We need the link between shoulder and elbow of a small robot arm, one per arm and 200 a year.

It joins two cast sockets that face each other on one axis, mouths 148 mm apart. Both have a bore of 64, an outside of 72 and a depth of 10.5. Measured from each mouth, six radial M3 screws come in 5 mm deep, the first 30° from a notch that takes a 3 mm radial dowel. The notches of both sockets lie in line, and this sets the arm's geometry.

Leads run inside, with a plug and its pad, 22 long and 9 high, stuck to the wall; keep a bore of at least 50.

The shoulder can put 107 N m of bending into the link. The outside is visible, white and wiped with cleaner.

The part is round from end to end, so I turn it from 6061 tube. A casting would need a pattern and the same turning afterwards.

The middle is 72 mm across and 148 long, flush with both sockets. A spigot of 63.92 mm, 10 long, stands out at each end: 0.08 mm of play in the bore, and 0.5 mm short of the socket's floor, so the shoulders seat first.

The bore is 56 mm, which leaves room for the leads and a wall of 4 mm in the spigots. That is nearly eight turns of M3, so the screws hold in the tube itself.

The spigot is the weakest section. At 107 N m and 10,500 mm³, less the screw holes, it sees about 12 MPa.

Both dowel holes are reamed in one jig. If they were out of line, the elbow would sit twisted against the shoulder. Paint gives the white. The spigots, their holes and the shoulders are masked: a coat of 0.06 mm would add 0.12 mm to a spigot that has only 0.08 mm of play.

The model, in build123d:

```python
"""Upper arm tube."""

from dataclasses import dataclass
from build123d import *

UPPER_ARM = 284
CAP_H = 14
SPIGOT = 10
SPIGOT_PLAY, BAND_STRETCH = 0.08, 0.021
NECK_PIN = 3
LINK_BORE = 56
BOARD_T = 1.6
BOARD_GAP = 10


@dataclass(frozen=True)
class Neck:
    """A socket that takes a spigot, its dowel and six radial screws."""

    outer: float
    bore: float

    spigot = property(lambda n: n.bore - SPIGOT_PLAY)
    band = property(lambda n: round(n.outer * (1 - BAND_STRETCH), 1))


@dataclass(frozen=True)
class Module:
    """One size of joint. Levels run along the axis from the housing's front face, the output toward +z"""

    name: str
    radius: float
    neck: Neck
    reducer: float
    reducer_pcd: float
    spline: float
    spline_pcd: float
    spline_t: float
    bearing_t: float
    generator: float
    stator: float
    stator_bore: float
    stator_l: float
    sleeve: float
    watts: int
    rated: float
    peak: float
    speed: int
    grams: int
    case_screws: int
    spline_screws: int
    case_screw_l: int

    spline_top = -3
    bearing_top = property(lambda m: m.spline_top - m.spline_t)
    hat_top = property(lambda m: m.bearing_top - m.bearing_t)
    plate_top = property(lambda m: m.hat_top - 2.5)
    motor_top = property(lambda m: m.plate_top - 4)
    seat = property(lambda m: m.motor_top - 3)
    seat_under = property(lambda m: m.seat - 9)
    front_bearing = property(lambda m: m.plate_top - 6.5)
    stator_top = property(lambda m: m.motor_top - 4.5)
    stator_under = property(lambda m: m.stator_top - m.stator_l)
    web_top = property(lambda m: m.stator_under - 2)
    web_under = property(lambda m: m.web_top - 6.5)
    control_board = property(lambda m: m.web_under - 19)
    power_board = property(lambda m: m.control_board - BOARD_T - BOARD_GAP)
    tube_end = property(lambda m: m.power_board - BOARD_T - 0.4)
    cap_screw_r = property(lambda m: m.radius - 5.5)


@dataclass(frozen=True)
class Housing:
    """A tee: the barrel holds a module, the neck leaves it along +x, `front` behind the front face."""

    module: Module
    front: float
    length: float
    neck: Neck
    neck_length: float
    neck_root: float

    rear = property(lambda h: CAP_H - h.length)
    socket = property(lambda h: Pos(h.neck_length, 0, -h.front) * Rot(0, 90, 0))


NECK_20, NECK_17, NECK_14 = Neck(99, 90), Neck(83, 75), Neck(72, 64)
SIZE_20 = Module("20", 54, NECK_20, 90, 84, 70, 62, 7.5, 18.5, 51, 70, 42, 22, 76, 250, 52, 107, 210, 810, 12, 16, 35)
SIZE_17 = Module("17", 45, NECK_17, 80, 74, 60, 54, 6.5, 17, 43, 60, 36, 20, 65, 170, 31, 70, 210, 560, 12, 16, 35)
SHOULDER_HOUSING = Housing(SIZE_20, 58, 134, NECK_14, 76, 100)
ELBOW_HOUSING = Housing(SIZE_17, 58, 118, NECK_14, 60, 82)
UPPER_TUBE = UPPER_ARM - SHOULDER_HOUSING.neck_length - ELBOW_HOUSING.neck_length
DOWN = (Align.CENTER, Align.CENTER, Align.MAX)
FACE_RIGHT = Rot(0, 90, 0)


def section(*points):
    """Half section to revolve about Z, from corners (radius, z) or (radius, z, chamfer)."""
    corners = []
    for before, point, after in zip(points[-1:] + points[:-1], points, points[1:] + points[:1]):
        here = Vector(point[:2])
        corners += [here + (Vector(p[:2]) - here).normalized() * point[2] for p in (before, after)] if len(point) > 2 else [here]
    with BuildSketch(Plane.XZ) as sketch:
        Polygon(*corners, align=None)
    return sketch.sketch


def holes(d, depth, places):
    """Each place has its z pointing out of the hole."""
    with Locations(*places):
        Cylinder(d / 2, depth, align=DOWN, mode=Mode.SUBTRACT)


def on_circle(radius, count, z, start=0.0):
    return [Rot(0, 0, start + 360 * k / count) * Pos(radius, 0, z) for k in range(count)]


def radial_screws(diameter, z):
    return [place * FACE_RIGHT for place in on_circle(diameter / 2, 6, z, 30)]


def neck_pin(neck, z, start=0.0):
    """On a spigot's face, looking out; `start` is a height above that face."""
    return [Pos(neck.spigot / 2 + start, 0, z) * FACE_RIGHT]


def tube_screws(length):
    return radial_screws(NECK_14.bore, -SPIGOT / 2) + radial_screws(NECK_14.bore, length + SPIGOT / 2)


def tube_pins(length, start=0.0):
    return neck_pin(NECK_14, -SPIGOT / 2, start) + neck_pin(NECK_14, length + SPIGOT / 2, start)


length = UPPER_TUBE

outer, spigot, bore = NECK_14.outer / 2, NECK_14.spigot / 2, LINK_BORE / 2
with BuildPart() as tube:
    revolve(section((bore, -SPIGOT, 0.5), (spigot, -SPIGOT, 0.5), (spigot, 0), (outer, 0), (outer, length), (spigot, length),
                    (spigot, length + SPIGOT, 0.5), (bore, length + SPIGOT, 0.5)), Axis.Z)
    holes(3, 5, tube_screws(length))
    holes(NECK_PIN, 5, tube_pins(length))

result = tube.part
```
